An overhead pallet carrier hangs its load bar from two trolleys. This pin joins bar and trolley, and the trolley swivels on it in curves. Depths count down from its seat in the trolley's aluminium bracket.

- Bracket: recess 50 mm wide and 10 mm deep above the seat; 30 mm bore down to 40 mm, with a 0.5 mm chamfer at the seat; an M10 cross bolt at 20 mm stops the pin turning.
- Load bar: two dry bushes, bore 30 mm, at 41 to 71 and 111 to 141 mm.
- Thrust bearing 51106 (30 x 47 x 11 mm) at 141 to 152 mm, carried by a 6 mm collar with a 21 mm hole.
- Below the collar: an M20 castle nut with a 4 mm split pin, 18.5 mm from the nut's upper face.
- Load: 12 kN down. In a stop, 2.3 kN acts along the rail at the tread of the trolley's single wheel, 200 mm above the seat, and only this pin keeps the trolley from tipping.
- Slow swivelling, up to 45° each way.
- 240 a year.

The hardest load is a stop. The upper bush's middle lies 256 mm below the wheel's tread, so 2.3 kN bends the shank with 0.59 kN m, or 223 MPa. The weight adds 17 MPa. Mild steel would yield, so I choose 42CrMo4. The M20 thread carries 12 kN on 245 mm², or 49 MPa.

The pin is turned, with shank and thread in one chucking so that they run true. The shank is 29.96 mm and ground, because the dry bushes run on it. It ends in a shoulder at 152 mm. The nut clamps the collar against this shoulder and not against the bearing, so the swivel stays free however hard the nut is tightened.

The head is 48 mm wide and 10 mm high, which fills the recess flush. The weight presses it on the aluminium with 12 kN / 1,055 mm² = 11 MPa. Two cross holes are drilled in a jig: 10.5 mm for the bolt and 4 mm for the split pin. A 1 mm chamfer at the shoulder leads the shank through the bushes.

The model, in FreeCAD:

```python
"""Suspension pin."""

import FreeCAD as App
import Part
from FreeCAD import Vector

LEAD_IN = 1
SLIP = 0.02
BRACKET_Z = 2285
BRACKET_H = 50
BRACKET_TOP = BRACKET_Z + BRACKET_H
PIN_D, PIN_HEAD_D, PIN_HEAD_H, PIN_THREAD, PIN_TAIL, CROSS_BOLT_Z = 30, 48, 10, 20, 36, 2305
CASTLE = {16: (19, 13, 22), 20: (22, 16, 28)}
SPLIT_PIN_D = 4
SPLIT_PIN_AT = {d: under + 2.5 for d, (_, under, _) in CASTLE.items()}  # its hole lies this far from the nut's face
BAR_Z = 2195
BOSS_COLLAR_H = 11
BOSS_Z = BAR_Z - BOSS_COLLAR_H
THRUST_H = 11
THRUST_COLLAR_H = 6
PIN_SHOULDER_Z = BOSS_Z - THRUST_H
THREAD_PITCH = {3: 0.5, 4: 0.7, 5: 0.8, 6: 1, 8: 1.25, 10: 1.5, 12: 1.75, 14: 2, 16: 2, 20: 2.5}
X = Vector(1, 0, 0)


def rims(part, z, d):
    """The circular edge of that diameter at that height."""
    return [e for e in part.Edges if isinstance(e.Curve, Part.Circle)
            and abs(e.Curve.Center.z - z) < 1e-3 and abs(2 * e.Curve.Radius - d) < 1e-3]


PIN_SHANK = BRACKET_TOP - PIN_HEAD_H - PIN_SHOULDER_Z


def headed_pin(head_d, head_h, d, shank, thread, tail):
    """z = 0 is the underside of the head; the threaded tail points down."""
    head = Part.makeCylinder(head_d / 2, head_h)
    body = Part.makeCylinder(d / 2, shank, Vector(0, 0, -shank))
    end = Part.makeCylinder(thread / 2, tail, Vector(0, 0, -shank - tail))
    pin = head.fuse(body).fuse(end).removeSplitter()
    pin = pin.makeChamfer(LEAD_IN, rims(pin, head_h, head_d) + rims(pin, -shank, d))
    return pin.makeChamfer(0.75 * THREAD_PITCH[thread], rims(pin, -shank - tail, thread))


def cross_hole(d, z):
    """A hole along x, right through the pin at that height."""
    return Part.makeCylinder(d / 2, PIN_HEAD_D, Vector(-PIN_HEAD_D / 2, 0, z), X)


pin = headed_pin(PIN_HEAD_D, PIN_HEAD_H, PIN_D - 2 * SLIP, PIN_SHANK, PIN_THREAD, PIN_TAIL)
pin = pin.cut(cross_hole(10.5, CROSS_BOLT_Z - BRACKET_TOP + PIN_HEAD_H))
pin = pin.cut(cross_hole(SPLIT_PIN_D, -PIN_SHANK - THRUST_COLLAR_H - SPLIT_PIN_AT[PIN_THREAD]))

result = pin
Part.show(result)
```
